A coater's glass chamber stands in an alcove. Low on the alcove's rear wall, a bracket holds out a springy arm beside the chamber.

- Mounting: two 3.4 mm holes in the flat wall, one 15.5 mm below the other. The upper one is the datum, 26.5 mm above the deck.
- The arm leaves the wall at 45°, towards the left. Its free end lies 47 mm to the left of the datum and 35 mm in front of the wall.
- The chamber's base is a disc of 62 mm radius, centred 17 mm to the right of the datum and 114 mm in front of the wall. The glass above it is lifted off by hand, so the arm stays clear.
- A hand may push the free end towards the wall with 50 N, square to the arm. The arm must spring back.
- It is wiped with alcohol.
- Yearly need: 100.

What decides the material is the push on the arm. A strip 13 mm high and 1.5 mm thick sees 50 N × 52 mm / (13 × 1.5² / 6) = 530 MPa where it leaves the wall. Mild steel would stay bent. Hard-rolled 301 stainless springs back, and it needs no paint against alcohol.

The blank is laser cut, bent once by 45° and tumbled to take off its sharp edges. The inside radius is 6 mm, four times the thickness, because spring strip can crack in a tighter bend.

The arm is 50 mm long, which puts its end 35 mm in front of the wall and 38 mm from the chamber's base. Its upper corner is cut off at 45°.

A 13 mm wide tongue runs down from the foot to the lower hole. With two M3 screws one above the other, a push on the arm cannot turn the bracket on the wall. The tongue ends 4.5 mm above the deck.

CAD program (OpenSCAD, mm):

```openscad
// Wall bracket. The origin is the lower right corner of the strip's foot, on the wall,
// with z up and the chamber towards -y. The brief's datum, the upper hole, is at x = -14, z = 6.5.

$fn = 96;

T = 1.5;
BEND = 4 * T;  // the least radius for spring strip
CLEAR_3 = 3.4;
CLIP_H = 13;
CLIP_FOOT = 26;
CLIP_ARM = 50;
CLIP_ANGLE = 45;
CLIP_HOLES = [[-14, 6.5], [-14, -9]];
eps = 0.01;

function arc(c, r, a0, a1, n = 16) =
    [for (i = [0 : n]) let (a = a0 + (a1 - a0) * i / n) c + r * [cos(a), sin(a)]];

module block(x0, x1, y0, y1, z0, z1) {
    translate([x0, y0, z0]) cube([x1 - x0, y1 - y0, z1 - z0]);
}

// A bent strip: the foot runs along y = 0, and the arm turns off it by CLIP_ANGLE.
module folded(length, bend) {
    centre = [-CLIP_FOOT + (bend + T) * tan(CLIP_ANGLE / 2), -bend - T];
    tip = [-CLIP_FOOT - CLIP_ARM * cos(CLIP_ANGLE), -CLIP_ARM * sin(CLIP_ANGLE)];
    linear_extrude(length)
        polygon(concat(
            [[0, 0]],
            arc(centre, bend + T, 90, 90 + CLIP_ANGLE),
            [tip, tip + T * [sin(CLIP_ANGLE), -cos(CLIP_ANGLE)]],
            arc(centre, bend, 90 + CLIP_ANGLE, 90),
            [[0, -T]]
        ));
}

// Places children at the free end of the arm, with x running back to the bend.
module arm() {
    translate([-CLIP_FOOT, 0, 0])
        rotate([0, 0, CLIP_ANGLE])
            translate([-CLIP_ARM, 0, 0])
                children();
}

difference() {
    union() {
        folded(CLIP_H, BEND);
        block(CLIP_HOLES[0][0] - CLIP_H / 2, CLIP_HOLES[0][0] + CLIP_H / 2,
              -T, 0, CLIP_HOLES[1][1] - CLIP_H / 2, eps);
    }

    // sloped end of the arm
    arm()
        translate([0, eps, 0])
            rotate([90, 0, 0])
                linear_extrude(T + 2 * eps)
                    polygon([
                        [-eps, 2 - eps],
                        [CLIP_H - 2 + eps, CLIP_H + eps],
                        [-eps, CLIP_H + eps]
                    ]);

    // screw holes
    for (p = CLIP_HOLES)
        translate([p[0], eps, p[1]])
            rotate([90, 0, 0])
                cylinder(h = T + 2 * eps, d = CLEAR_3);
}
```
